A lifting arm has a safety strut: a 22 mm chromed rod that slides through a spring-applied rod lock. The lock needs a rigid link to the trunnion on which it rocks, and the rod must run through that link without touching.

From the trunnion's axis, measured along the rod: the trunnion has two flats, 16 mm either side, with an M30x1.5 thread right through. The lock's flat mounting face lies at 85 mm. Its own M30x1.5 thread starts there and is 17 mm deep. The lock is 63 mm in diameter.

When the lock shuts, up to 14 kN goes through the link, in push or pull. The rod slides about 330 mm in daily use. Indoors, with some dust. One per machine, 60 a year.

Everything here but two spanner flats is round and on one axis, so I turn the link from C45 bar, drill it from both ends, mill the flats and zinc-plate it.

It is a tube 116 mm long. The lower 32 mm carries an M30x1.5 thread and its relief, and fills the trunnion. Above that the body swells to 35 mm, and its shoulder lands on the trunnion's flat, so a push doesn't rest on the thread. At 85 mm a second shoulder seats the lock, with a 15 mm threaded nose in its 17 mm thread.

The 23 mm bore leaves 0.5 mm round the rod. A larger bore would eat into the thread reliefs, which are the weakest sections: 27.8 mm outside leaves 192 mm², and 14 kN makes 73 MPa there. Each relief is 4.15 mm wide, so both shoulders pull up flat.

A plain round body would give a spanner no hold to tighten them with, so two flats, 32 mm across and 15 mm long, are milled halfway up the 35 mm body; they leave a wall of 4.5 mm. Both threads go in with thread lock: if either worked loose and unscrewed, the strut would no longer hold the arm.

The part in OpenSCAD (millimetres):

```openscad
// Rod guide. z = 0 is the trunnion's axis.

$fn = 96;
eps = 0.01;

relief = 4.15;  // width of thread reliefs
trunnion_flats = 32;
guide_d = 35;
guide_bore = 23;
guide_thread = [30, 1.5];
guide_top = 85;
guide_nose = 15;
guide_flats = 32;  // for a spanner, halfway up the body
guide_flats_long = 15;

thread = guide_thread[0];
root = relief_d(thread, guide_thread[1]);
seat = trunnion_flats / 2;

// Diameter of a thread's relief, DIN 76.
function relief_d(d, pitch) = round((d - 1.5 * pitch) * 10) / 10;

// Point at a distance from one point towards another.
function towards(from, to, distance) = from + (to - from) / norm(to - from) * distance;

// Half section of a round piece about Z, from its corners [diameter, z] or [diameter, z, chamfer].
module half_section(corners) {
    n = len(corners);
    points = [for (c = corners) [c[0] / 2, c[1]]];
    polygon([
        for (k = [0 : n - 1])
            each len(corners[k]) == 3
                ? [for (other = [points[(k + n - 1) % n], points[(k + 1) % n]])
                    towards(points[k], other, corners[k][2])]
                : [points[k]]
    ]);
}

difference() {
    rotate_extrude()
        half_section([
            [guide_bore, -seat, 0.5],
            [thread, -seat, 1.2],
            [thread, seat - relief],
            [root, seat - relief],
            [root, seat],
            [guide_d, seat, 0.5],
            [guide_d, guide_top, 0.5],
            [root, guide_top],
            [root, guide_top + relief],
            [thread, guide_top + relief],
            [thread, guide_top + guide_nose, 1.2],
            [guide_bore, guide_top + guide_nose, 0.5]
        ]);

    for (side = [-1, 1])
        translate([side * (guide_flats / 2 + 5), 0, (seat + guide_top) / 2])
            cube([10, guide_d + 2 * eps, guide_flats_long], center = true);
}
```
